A round drive in an animal's hip needs a light guard that also holds two cable bundles, each 4.6 mm thick, clear of the moving leg. Taking the drive's axis and mounting face as datum, the drive reaches 48.5 mm radius at its lugs and 41 mm depth with its seal. Its six screw heads, 60° apart at 45.5 mm radius, stand out to 43 mm, the first 30° from the direction away from the body. The bracket on the mounting face has two M3 threads at 52.5 mm radius, 110° either side of that direction. One bundle crosses the back of the drive near its axis, the other runs along its side 50° from that same direction; soft padding leaves 72 mm radius free, the body-side joint must stay open, and 160 guards a year see only cable pull and dust.

Cable pull is small, so a thin shell will do: 1.8 mm thick at 50.5 mm inner radius, 2 mm clear of the drive's lugs. It wraps the side away from the body. Beyond 11 mm past the axis only a 4 mm high band runs on to the two screw bosses, which leaves the body-side joint open.

A bar 8 mm wide and 4 mm thick reaches behind the drive to just past its axis, 1 mm off its seal. The first bundle is tied to it. For the second, two slots of 3 × 6 mm in the shell take a cable tie.

Shell, bar and bosses would all leave a mould along the drive's axis, but the two slots would need a slide. At 160 a year I print them as one piece in PA12, which is tough enough to flex when something brushes past.

CAD program (CadQuery, mm):

```python
"""Hip cover. z is the drive's axis, with the mounting face at z = -2 and the drive toward -z; x points away from the body."""

import math
import cadquery as cq

CLEAR = {2.5: 2.7, 3: 3.4, 4: 4.5, 6: 6.6}
DRIVE_FRONT = -2
CABLE_ANGLE = 300
COVER_AT, COVER_ANGLES, COVER_R = 52.5, (-110, 110), (50.5, 52.3)
WAY_OUT, COVER_TIE = CABLE_ANGLE + 10, -39  # where the second bundle is tied to the shell: angle and z
COVER_END, COVER_BAR = -46, (-44, 4, 8)  # bar: face, thickness, width


def polar(r, angle):
    return r * math.cos(math.radians(angle)), r * math.sin(math.radians(angle))


def around(d, angles):
    return [polar(d / 2, a) for a in angles]


def rounds(places, d, z0, z1):
    """Cylinders between two heights: bosses, or holes if taken away."""
    return cq.Workplane("XY", origin=(0, 0, min(z0, z1))).pushPoints(places).circle(d / 2).extrude(abs(z1 - z0))


def block(x0, x1, y0, y1, z0, z1):
    return cq.Workplane("XY", origin=(min(x0, x1), min(y0, y1), min(z0, z1))).box(
        abs(x1 - x0), abs(y1 - y0), abs(z1 - z0), centered=False
    )


COVER_HOLES = around(2 * COVER_AT, COVER_ANGLES)

face, thick, wide = COVER_BAR
cover = (
    cq.Workplane("XZ")
    .moveTo(COVER_R[0], COVER_END)
    .rect(COVER_R[1] - COVER_R[0], DRIVE_FRONT - COVER_END, centered=False)
    .revolve(COVER_ANGLES[1] - COVER_ANGLES[0], (0, 0, 0), (0, 1, 0))
    .rotate((0, 0, 0), (0, 0, 1), COVER_ANGLES[0])
    .cut(block(-60, -11, -60, 60, DRIVE_FRONT - 4, -60))
    .union(rounds(COVER_HOLES, 8, DRIVE_FRONT, DRIVE_FRONT - 4))
    .union(block(-6, COVER_R[0] + thick, -wide / 2, wide / 2, face, face - thick))  # the first bundle is tied to this bar
    .union(block(COVER_R[0] + 1, COVER_R[0] + thick, -wide / 2, wide / 2, face, DRIVE_FRONT))
    .cut(rounds(COVER_HOLES, CLEAR[3], DRIVE_FRONT, DRIVE_FRONT - 4))
)
for y in (-3.5, 3.5):
    slot = block(45, 55, y - 1.5, y + 1.5, COVER_TIE - 3, COVER_TIE + 3)
    cover = cover.cut(slot.rotate((0, 0, 0), (0, 0, 1), WAY_OUT))

result = cover
```
